Stiff inner half of a powered cabin door; a curved plastic skin is glued on in front. Datum: hinge axis at the sill; x to the free edge, y rearward, z up, mm.
- Hinge blocks, M4 at (28,−8) and (58,−8), lie against it below at z 12.6 and above at z 275.
- On top: link pin, M4 at (44,10), up to 150 N; latch striker, M3 at (267,13) and (281,13).
- Its back presses a gasket at y 30.1: x 14 to 296, z 18 to 260, about 24 N.
- The skin's inner face lies 50 mm ahead of that plane at the top and nearly 90 at the bottom middle. Its ribs span x 12 to 298 and z 16.6 to 271, and want 1.5 mm of elastic glue outside them.
- Skin keys, 1.8 mm thick and 5 high, stand at mid-height of both sides and at the bottom middle.
- 1,000 a year.

Hinges, link and latch all need metal, while the skin only gives the shape. So the pan is a shallow aluminium box, laser cut from 2.5 mm 5052-H32, bent on four sides and powder coated.

It is 294 mm wide and 262.4 mm high, which fills the height between the hinge blocks. The flat back between the bends is 284 mm wide, just more than the 282 mm gasket, so the seal never sits on a radius.

The flanges run forward, and their edges are cut to the curve of the skin, from about 50 mm deep at the top to nearly 90 at the bottom. They lie 1.5 mm outside the skin's ribs, the thickness of the glue.

Three notches, 2.5 mm wide with flared mouths, catch the keys and centre the skin while the glue sets. Top and bottom flanges have holes for pressed-in M4 and M3 nuts, because 2.5 mm of aluminium is too thin for lasting threads.

The part in CadQuery (millimetres):

```python
"""Lower door pan, drawn in the robot's coordinates: the brief's datum lies at (-155, -173, 470), and the axes run the same way."""

import math
import cadquery as cq

FRONT, REAR = -1, 1
CLINCH_HOLE = {3: 4.2, 4: 5.4, 5: 6.4}  # holes for self-clinching nuts and standoffs
WALL = 3
SEAM_DRAFT = 2.6  # each half shell leans in from the side seam
BOND = 0.1
CABIN_ROWS = [(440, 249, 242, 243, 2.15, 2.6), (520, 235, 227, 237, 2.55, 2.9), (600, 219, 212, 231, 3.5, 3.5), (680, 209, 202, 227, 4.8, 4.1), (760, 207, 198, 225, 5.7, 4.5),
              (840, 209, 197, 225, 5.8, 4.6), (920, 212, 197, 225, 5.8, 4.6), (1000, 214, 198, 225, 5.8, 4.6), (1080, 214, 198, 225, 5.8, 4.6), (1160, 214, 198, 225, 5.8, 4.6)]
LINER_FRONT = -136.5
BEND_R = 2.5
FLOOR_TOP = 470
SHELF_TOP, PANEL_T = 790, 3
SPACER = 25
LINTEL = SHELF_TOP - 2 * PANEL_T - SPACER  # underside of the drive plate
FASCIA_T = 2
FASCIA_Y = LINER_FRONT - FASCIA_T
GASKET_T = 6
GASKET_SQUEEZE = 1.6
PIVOT = (-155, -173)
PAN_T, PAN_HALF, PAN_DROP = 2.5, 147, 14
PAN_Y = FASCIA_Y - GASKET_T + GASKET_SQUEEZE
BLOCK_T = 8
BLOCK_SCREWS = [(28, -8), (58, -8)]
BUSH_COLLAR = 4.6
BUSH_L = BUSH_COLLAR + BLOCK_T
DOOR_PIN = (-111, -163)
STRIKER_SCREWS = [(112, -160), (126, -160)]
KEY_L = 7
KEY_NOTCH = (2.5, 6)
KEY_LEAD_IN = 1.5


def tan(degrees):
    return math.tan(math.radians(degrees))


def plan(row, inset=0):
    """One level section of the skin, moved inward by inset."""
    level, half, front, rear, front_full, rear_full = row
    halves = []
    for side, length, full in ((FRONT, front, front_full), (REAR, rear, rear_full)):
        def point(turn):
            c, s = math.cos(turn), abs(math.sin(turn))
            reach = (abs(c) ** full + s ** full) ** (-1 / full)
            return cq.Vector((half - length * reach * s * tan(SEAM_DRAFT)) * reach * c, side * length * reach * s, level)
        points = []
        for k in range(33):
            turn = k * math.pi / 32
            along = (point(turn + 0.001) - point(turn - 0.001)).normalized() if 0 < k < 32 else cq.Vector(0, side * math.cos(turn), 0)
            points.append(point(turn) - cq.Vector(along.y, -along.x, 0) * (side * inset))
        halves.append(cq.Edge.makeSpline(points, parameters=list(range(33))))
    return cq.Wire.assembleEdges(halves)


cabin = cq.Solid.makeLoft([plan(row, WALL) for row in CABIN_ROWS])


def rim(x, z):
    """Where a flange ends, just short of the inside of the skin."""
    ray = cq.Edge.makeLine(cq.Vector(x, -100, z), cq.Vector(x, -300, z))
    return min(v.Y for v in ray.intersect(cabin).Vertices()) + BOND


bend = PAN_T + BEND_R
low, high, half = FLOOR_TOP + BUSH_L, LINTEL - PAN_DROP, PAN_HALF - bend
middle, flat = (low + high) / 2, high - low - 2 * bend

# back and side flanges
levels = [middle + (flat - 8) * (k / 8 - 0.5) for k in range(9)]
edge = [(rim(PAN_HALF, z), z) for z in levels]
cavity = (
    cq.Workplane("XY")
    .box(2 * (PAN_HALF - PAN_T), 100, high - low, centered=(True, False, True))
    .translate((0, PAN_Y - PAN_T - 100, middle))
    .edges("|Z and >Y").fillet(BEND_R)
)
pan = (
    cq.Workplane("YZ", origin=(-PAN_HALF, 0, 0))
    .moveTo(*edge[0])
    .spline(edge[1:], includeCurrent=True)
    .lineTo(PAN_Y, levels[-1])
    .lineTo(PAN_Y, levels[0])
    .close()
    .extrude(2 * PAN_HALF)
    .edges("|Z and >Y").fillet(bend)
    .cut(cavity)
)

# bottom and top flanges
cavity = (
    cq.Workplane("XY")
    .box(2 * PAN_HALF, 100, high - low - 2 * PAN_T, centered=(True, False, True))
    .translate((0, PAN_Y - PAN_T - 100, middle))
    .edges("|X and >Y").fillet(BEND_R)
)
for z, start, end in ((low + PAN_T, low, "<Z"), (high, middle, ">Z")):
    edge = [(x, rim(x, z)) for x in [(half - 4) * (k / 6 - 1) for k in range(13)]]
    leaf = (
        cq.Workplane("XY", origin=(0, 0, start))
        .moveTo(*edge[0])
        .spline(edge[1:], includeCurrent=True)
        .lineTo(half - 4, PAN_Y)
        .lineTo(4 - half, PAN_Y)
        .close()
        .extrude((high - low) / 2)
        .edges(f"|X and >Y and {end}").fillet(bend)
        .cut(cavity)
    )
    pan = pan.union(leaf)

# key notches, on the centre lines of both sides and of the bottom flange
slot, depth = KEY_NOTCH
notch = [(slot / 2 + KEY_LEAD_IN, -5), (slot / 2 + KEY_LEAD_IN, 0.5), (slot / 2, 0.5 + KEY_LEAD_IN), (slot / 2, depth)]
notch += [(-x, y) for x, y in notch[::-1]]
for plane, x, z, length in (("ZY", PAN_HALF, middle, PAN_HALF + 1), ("XY", 0, low + KEY_L / 2 - 1, KEY_L / 2)):
    pan = pan.cut(cq.Workplane(plane, origin=(0, rim(x, z), z)).polyline(notch).close().extrude(length, both=True))

# the block screws pass both flanges, the door pin and the striker screws only the top one
block_screws = [(PIVOT[0] + x, PIVOT[1] + y) for x, y in BLOCK_SCREWS]
result = (
    pan.copyWorkplane(cq.Workplane("XY", origin=(0, 0, high)))
    .pushPoints(block_screws).hole(CLINCH_HOLE[4])
    .pushPoints([DOOR_PIN]).hole(CLINCH_HOLE[4], 2 * PAN_T)
    .pushPoints(STRIKER_SCREWS).hole(CLINCH_HOLE[3], 2 * PAN_T)
)
```
